Job: one half of the fork that carries a gripper on a robot's wrist; this half takes the drive. Origin at the pitch axis, x along it, z toward the tool. This half lies at negative x and meets the other at x = 0.

Pitch motor: output face at x = -25.2, with a 34 mm collar, six M3 threads on a 22 mm circle, two of them at z = 0, and a 3 mm dowel at z = -11. The wrist drum between the cheeks reaches x = ±23.5 and 32 mm from the axis; the motor's case and seal stand 0.2 mm out of it, at x = -23.7. The forearm's ears pass under the bridge, within 9 mm of x = 0 and 37 mm of the axis.

Tool face: ISO 9409-1-25-4-M4 at z = 44.5, shared by both halves; the adapter's boss is 35.7 mm across. The other half has M3 threads at y = ±16, z = 40, and runs on its own bearing on the pitch axis. A 2.2 mm lead runs from the motor's axis to the tool's; a rubber grommet 8 mm wide, 5 mm high and 4 mm long holds it in this half's bridge.

Peak torque is 15.3 N m. Make 400 a year.

The fork is a curved, hollow shell with a few exact faces. Investment casting in A356 gives the shell, with walls of about 2.6 mm, and milling gives the parting face, flange and motor seat.

The cheek's inner face is at 24.2 mm, 0.7 mm clear of the drum and 0.5 mm clear of the motor's case and seal. A seat 1 mm deep centres it on the motor's collar. Four M3 screws and the dowel drive it; at 15.3 N m the screws alone would share 15.3 / (4 × 0.011) = 350 N each. I leave the other two threads free, because the lead leaves between them in an 8 mm channel that is open toward the parting face and so can be laid in.

The bridge starts at 35.5 mm. A hollow of 37.5 mm radius, 9.5 mm wide in this half, lets the ears through. Two of the flange's four M4 threads are here, about 8 mm long above that hollow. A 2.5 mm dowel alone would let the halves turn about it; together with the other half's bearing it places them, but the play in the dowel's hole and from the motor's collar to that bearing can leave the shared flange a step of about 0.11 mm. So the M3 screws between the halves are tightened last, when the adapter is screwed down and has drawn both halves level.

The model, in CadQuery:

```python
"""Tool fork driven half."""

import math
import cadquery as cq

PRESS = 0.02  # interference of a ground pin in a reamed hole, on the diameter
LEAD = 0.3
CLEAR, COUNTERBORE = 3.4, 6  # of an M3 screw
DOWEL, DOWEL_LENGTH = 3, 8  # clocks each link on its output flange
SMALL_DOWEL = 2.5  # places the two halves, in the bridge
COLLAR, BOLTS, LENGTH = 34, 11, 47  # the actuator's output collar, its bolt circle's radius, and its length
FLANGE_CIRCLE, FLANGE_SCREW = 12.5, 4
FLANGE_PILOT, FLANGE_PILOT_DEPTH = 16, 3
FLANGE_BORE, FLANGE_RECESS, FLANGE_SUNK = 12, 36, 3.5
J7_FACE = -25.2
GRIP_FACE = 95
WAY = 8  # width of the harness's ways in the castings
GROMMET_HEIGHT = 5
WALL, RIB = 2.2, 2.2
STOCK = 0.6  # left on the castings' parting faces and seats
TOOL_ROWS = [(-31, 0, 31, 0, 35.5, 3.8), (-30, 10, 30, 10, 35.5, 3.6), (-26.5, 24, 26.5, 24, 34.6, 3.3), (-23.5, 36, 23.5, 36, 33.3, 3), (-22.5, 44, 22.5, 44, 31.6, 2.9)]
TOOL_BEVEL = (-20.5, 47.5, 20.5, 47.5, 28.5, 2.9)
CHEEK, BRIDGE, CORNER, WEB = 24.2, 35.5, 5, 30
POSTS = [(-16, 40), (16, 40)]
PIN = (10.5, 39.5)
SWEEP = (75, 9.5)
POST_SEAT = 6
PILOT = 1  # how deep a link sits over an output collar
TOOL_FACE = GRIP_FACE - LENGTH - FLANGE_SUNK  # the flange


def cutter(at, way, d, depth, tip=0.6):
    """What the tools take out of a hole along x; way: 1 or -1."""
    r = d / 2
    outline = [(0, -0.6), (r, -0.6), (r, depth), (0, depth + tip * r)]
    return (
        cq.Workplane("ZX", origin=at)
        .polyline([(way * u, way * v) for u, v in outline])
        .close()
        .revolve(360, (0, 0, 0), (0, way, 0))
        .val()
    )


def brick(x0, x1, y0, y1, z0, z1):
    return cq.Workplane("XY", origin=(x0, y0, z0)).box(x1 - x0, y1 - y0, z1 - z0, centered=False)


def barrel(d, x0, x1):
    """A cylinder on the joint's axis, from x0 down to x1."""
    plane = cq.Plane(origin=(x0, 0, 0), xDir=(0, 0, -1), normal=(-1, 0, 0))
    return cq.Workplane(plane).circle(d / 2).extrude(x0 - x1)


def shaft(d, z0, z1):
    return cq.Workplane("XY", origin=(0, 0, z0)).circle(d / 2).extrude(z1 - z0)


def led_seat(plane, floor, d, depth):
    """A round seat, from its floor out to a mouth with a lead-in."""
    r = d / 2
    return (
        cq.Workplane(plane, origin=floor)
        .polyline([(0, 0), (r, 0), (r, depth - LEAD), (r + LEAD + 0.3, depth + 0.3), (0, depth + 0.3)])
        .close()
        .revolve(360, (0, 0, 0), (0, 1, 0))
    )


def arch(a, b, crest, n):
    """Half a section from a over the crest to b, left open along its chord."""
    fine = []
    for k in range(401):
        t = k * math.pi / 400
        across = math.copysign(abs(math.cos(t)) ** (2 / n), math.cos(t))
        rise = math.sin(t) ** (2 / n) if 0 < k < 400 else 0
        fine.append((a + b) * 0.5 + (a - b) * (across / 2) + crest * rise)
    run = [0]
    for p, q in zip(fine, fine[1:]):
        run.append(run[-1] + (q - p).Length)
    points, i = [a], 0
    for k in range(1, 14):
        s = run[-1] * k / 14
        while run[i + 1] <= s:
            i += 1
        points.append(fine[i] + (fine[i + 1] - fine[i]) * ((s - run[i]) / (run[i + 1] - run[i])))
    points.append(b)
    tangents = [crest.normalized() * (way * run[-1] / 14) for way in (1, -1)]
    return cq.Edge.makeSpline(points, tangents=tangents, parameters=list(range(15)), scale=False)


def closed(edge):
    return cq.Wire.assembleEdges([edge, cq.Edge.makeLine(edge.endPoint(), edge.startPoint())])


def even(rows, count=28):
    """Rows at even steps, on curves that pass through the given ones and never overshoot them."""
    steps = [math.dist(a[:-1], b[:-1]) for a, b in zip(rows, rows[1:])]
    rates = [[(v - u) / h for u, v in zip(a, b)] for a, b, h in zip(rows, rows[1:], steps)]
    slopes = [rates[0], *([2 * p * q / (p + q) if p * q > 0 else 0 for p, q in zip(a, b)] for a, b in zip(rates, rates[1:])), rates[-1]]
    out = []
    for i in range(count):
        s, k = i * sum(steps) / (count - 1), 0
        while k < len(steps) - 1 and s > steps[k]:
            s, k = s - steps[k], k + 1
        t, h = s / steps[k], steps[k]
        out.append([(1 + 2 * t) * (1 - t) ** 2 * a + t * (1 - t) ** 2 * h * p + t * t * (3 - 2 * t) * b + t * t * (t - 1) * h * q for a, b, p, q in zip(rows[k], rows[k + 1], slopes[k], slopes[k + 1])])
    return out


def side_arch(row, wall=0, past=STOCK):
    y0, z0, y1, z1, w, n = row
    a, b = cq.Vector(past, y0, z0), cq.Vector(past, y1, z1)
    inward = (b - a).normalized() * wall
    return arch(a + inward, b - inward, cq.Vector(-(w - wall + past), 0, 0), n)


def limb(rows, wall=0, past=STOCK):
    """The half of a limb on the -x side of the middle plane; with a wall, its room, which runs out past the last row."""
    if wall:
        y0, z0, y1, z1, w, n = rows[-1]
        rows = [*rows[:-1], (y0, z0 + 1, y1, z1 + 1, w, n)]
    return cq.Solid.makeLoft([closed(side_arch(r, wall, past)) for r in even(rows)])


def fork_body(rows, wall=0):
    """A limb whose first row lies across the joint's axis, and is turned about it into a round cheek."""
    past = STOCK + (1 if wall else 0)
    quarter = side_arch(rows[0], wall, past).trim(0, 7)
    hub = cq.Vector(past, 0, 0)
    profile = cq.Face.makeFromWires(
        cq.Wire.assembleEdges([quarter, cq.Edge.makeLine(quarter.endPoint(), hub), cq.Edge.makeLine(hub, quarter.startPoint())])
    )
    cheek = cq.Solid.revolve(profile, 180, cq.Vector(0, 0, 0), cq.Vector(1, 0, 0))
    return cq.Workplane(obj=limb(rows, wall, past)).union(cq.Workplane(obj=cheek))


# the skin
bevel = cq.Solid.makeLoft([closed(side_arch(r)) for r in (TOOL_ROWS[-1], TOOL_BEVEL)], True)
outer = fork_body(TOOL_ROWS).union(cq.Workplane(obj=bevel))

# what is open beside it
throat = brick(-CHEEK, 3, -50, 50, -50, BRIDGE).edges("|Y and <X and >Z").fillet(CORNER)

# the room inside it
room = (
    fork_body(TOOL_ROWS, WALL + 0.4)
    .cut(barrel(COLLAR + 2 * RIB, 3, -60).add(brick(-50, 50, -50, 50, BRIDGE - CORNER - 0.5, 60)))
    .union(
        shaft(FLANGE_BORE, BRIDGE - 1, 50)
        .add(shaft(FLANGE_RECESS - 2 * STOCK, TOOL_FACE + STOCK, 50))
        .add(barrel(SWEEP[0], 3, -SWEEP[1]))
    )
    .union(brick(-30.5, 0, -WAY / 2, WAY / 2, -3, BRIDGE + GROMMET_HEIGHT))
)

# parting face and seats
seats = (
    brick(0, 5, -60, 60, -60, 60)
    .add(shaft(FLANGE_RECESS, TOOL_FACE, 50))
    .add(led_seat("XZ", (0, 0, TOOL_FACE - FLANGE_PILOT_DEPTH), FLANGE_PILOT, FLANGE_PILOT_DEPTH))
    .add(led_seat("ZX", (J7_FACE, 0, 0), COLLAR, PILOT))
)
half = outer.cut(throat).cut(room).cut(seats)

# four of the output's six holes; the harness passes between the other two
output_bolts = [(BOLTS * math.sin(math.radians(t)), BOLTS * math.cos(math.radians(t))) for t in (90, 150, 210, 270)]

# counterbores of the M3 screws
counterbores = [cutter((-50, y, z), 1, COUNTERBORE, 50 - POST_SEAT, tip=0) for y, z in POSTS]
counterbores += [cutter((-WEB - 8, y, z), 1, COUNTERBORE, 8, tip=0) for y, z in output_bolts]
half = half.cut(cq.Workplane().newObject(counterbores))

# their clearance holes
clearances = [cutter((0, y, z), -1, CLEAR, POST_SEAT + 1) for y, z in POSTS]
clearances += [cutter((-WEB, y, z), 1, CLEAR, WEB + J7_FACE + 1) for y, z in output_bolts]
half = half.cut(cq.Workplane().newObject(clearances))

# pins
pins = [
    cutter((0, *PIN), -1, SMALL_DOWEL - PRESS, DOWEL_LENGTH / 2 + 1),
    cutter((J7_FACE, 0, -BOLTS), -1, DOWEL + 0.05, 5),
]
half = half.cut(cq.Workplane().newObject(pins))

# tapped holes of the flange
flange_screws = (
    cq.Workplane("XY", origin=(0, 0, BRIDGE - 1))
    .polarArray(FLANGE_CIRCLE, 135, 90, 2)
    .circle(FLANGE_SCREW / 2)
    .extrude(TOOL_FACE - BRIDGE + 1.6)
)
half = half.cut(flange_screws)

# the largest solid that the cuts leave
result = cq.Workplane(obj=max(half.solids().vals(), key=lambda s: s.Volume()))
```
